Design the sheet for the core of a slow, high-torque brushless motor. Forty-three sheets make a stack 15 mm long, and we build 1,500 motors, so 64,500 sheets a year.

All sizes are from the motor's axis. The stack is bonded on a seat 61.9 mm across, which has a flat 30.55 mm from the axis. Outside it run 42 magnets, each 4.5 mm wide, with their inner faces on 81.94 mm diameter; keep at least 0.4 mm of air. Expect about 1.03 T in the gap.

The winding has 36 coils, one to a tooth, with a slot centred on the flat. Each coil has 26 turns of 0.45 mm wire, 4.4 mm along the tooth and 1.34 mm deep on each side. A 0.2 mm insulating coat goes on first, and the wire is fed in from outside. The field alternates at up to 187 Hz, and torque peaks at 4.11 N m.

With 64,500 sheets a year and 36 slots in each, a progressive die is the cheap way. The sheet is M270-35A electrical steel, 0.35 mm thick, which keeps eddy losses low as the field reverses.

An 81 mm outside leaves 0.47 mm of air. A tooth takes about one magnet's flux, so at 2.8 mm wide it carries 4.5 x 1.03 / 2.8 = 1.7 T. Wider teeth would take room from the copper. The flux splits in the yoke, where 2 mm gives 1.2 T.

Tooth tips 0.7 mm thick at the rim hold the coils in and spread the flux. The slots open 1.6 mm; after coating 1.2 mm remains, over twice the wire. Slot corners have a 0.3 mm radius.

The 62 mm bore leaves 0.05 mm all round for adhesive, and a flat 30.6 mm from the axis keys the stack against the torque.

The part in CadQuery (millimetres):

```python
"""Lamination."""

import math

import cadquery as cq

SLOTS = 36
LAMINATION_T = 0.35
CORE_OD, CORE_ID, CORE_FLAT = 81, 62, 30.6
TOOTH_W, TOOTH_ROOT, TOOTH_NECK, TOOTH_TIP = 2.8, 33, 39.2, 39.8
SLOT_OPENING, SLOT_R = 1.6, 0.3
SLOT_PITCH = 360 / SLOTS


def slot_outline(coat=0):
    """Corners (x, y, radius) of the slot that lies along +X, narrowed by a coat; it runs out past the core."""
    def on_flank(along):
        a = math.radians(SLOT_PITCH / 2)
        across = -TOOTH_W / 2 - coat
        return along * math.cos(a) - across * math.sin(a), along * math.sin(a) + across * math.cos(a)

    lip = SLOT_OPENING / 2 - coat
    side = [(*on_flank(TOOTH_ROOT + coat), SLOT_R - coat), (*on_flank(TOOTH_NECK - coat), SLOT_R - coat), (TOOTH_TIP - coat, lip, SLOT_R + coat), (CORE_OD / 2 + 0.5, lip, SLOT_R)]
    return [(x, -y, r) for x, y, r in side] + side[::-1]


def slot_body(coat=0):
    corners = slot_outline(coat)
    slot = cq.Workplane("XY").polyline([c[:2] for c in corners]).close().extrude(LAMINATION_T)
    for x, y, r in corners:
        slot = slot.edges(cq.selectors.NearestToPointSelector((x, y, LAMINATION_T / 2))).fillet(r)
    return slot.val()


slot = slot_body()
slots = cq.Workplane("XY").polarArray(0, 0, 360, SLOTS).eachpoint(lambda loc: slot.moved(loc))

# flat that keys it on its seat
flat = (
    cq.Workplane("XY")
    .box(TOOTH_ROOT - CORE_FLAT, CORE_ID / 4, LAMINATION_T, centered=(False, True, False))
    .translate((CORE_FLAT, 0, 0))
)

lamination = (
    cq.Workplane("XY")
    .circle(CORE_OD / 2)
    .circle(CORE_ID / 2)
    .extrude(LAMINATION_T)
    .union(flat)
    .cut(slots)
)

result = lamination
```
